Please design the short shaft that carries a scrubbing roller's drive from a belt pulley to a plastic coupling.

Measure z from the outer face of the bearing housing, toward the coupling. Two 608 bearings (8 mm bore) sit at z 0 to 7 and 26 to 33. A 0.5 mm shim separates the first from the pulley, which has an 8 mm bore, reaches to z −16.5 and is locked by an M3 set screw at z −10. The belt's middle runs at z −10.5. The coupling has a 12 mm bore, starts at z 33.5 and is held by a 3 mm cross pin at z 42; free depth ends at z 62.

Torque is 0.8 N m at 500 rpm and 2 N m at stall, with 175 N of belt pull. Water gets in. One per machine, 2,000 a year.

Stall sets the strength. The belt pulls 14 mm outside the first bearing's middle, so an 8 mm shaft sees 32 × 175 × 14 / (π × 8³) = 49 MPa in bending. Stainless 303 takes that easily and resists the water. The shaft is turned from bar.

The bearing length is 8.009 mm, a light press fit. The tail is 7.98, so that both bearings pass over it freely and the pulley slides on. A flat 3 mm from the axis gives the set screw a seat and keeps its burr off the bore.

Beyond the bearings the head steps up to 11.94 mm. Its shoulder stops against the inner bearing, and it has enough material for the cross pin: 2 N m across 12 mm loads each side of the pin with 167 N, or 24 MPa. The hole is reamed to 2.97 to grip it. A 2 mm chamfer leads the coupling on.

The part in CadQuery (millimetres):

```python
"""Drive shaft. z = 0 is the outer face of the bearing housing (SPINDLE in the names below), and z runs toward the coupling (DOG). The pulley's set screw bears on the shaft's flat, and its head carries the coupling."""

import cadquery as cq

SPINDLE_L = 33
DOG_L = 18
DOG_PIN = 9
SHAFT_TAIL = 16.5
DOG_D = 12
DOG_PLAY = 0.06
SHIM_T = 0.5
SHAFT_FLAT = (3, -1.5)
DOG_HOLE = 2.97
BEARING = (8, 22, 7)
SHAFT_GRIP = 0.009
TAIL_PLAY = 0.02


def turned(*profile):
    """Revolves (radius, z) points about z."""
    return cq.Workplane("XZ").polyline(profile).close().revolve(360, (0, 0, 0), (0, 1, 0))


tail, r, head, end = (BEARING[0] - TAIL_PLAY) / 2, (BEARING[0] + SHAFT_GRIP) / 2, (DOG_D - DOG_PLAY) / 2, SPINDLE_L + DOG_L

shaft = turned((0, -SHAFT_TAIL), (tail - 0.5, -SHAFT_TAIL), (tail, 0.5 - SHAFT_TAIL), (tail, -SHIM_T), (r, 0), (r, SPINDLE_L), (head, SPINDLE_L), (head, end - 2), (head - 2, end), (0, end))
flat = cq.Workplane("XY", origin=(-r, SHAFT_FLAT[0], -SHAFT_TAIL)).box(2 * r, r - SHAFT_FLAT[0], SHAFT_TAIL + SHAFT_FLAT[1], centered=False)
pin_hole = cq.Workplane("YZ", origin=(0, 0, SPINDLE_L + DOG_PIN)).circle(DOG_HOLE / 2).extrude(DOG_D, both=True)

result = shaft.cut(flat).cut(pin_hole)
```
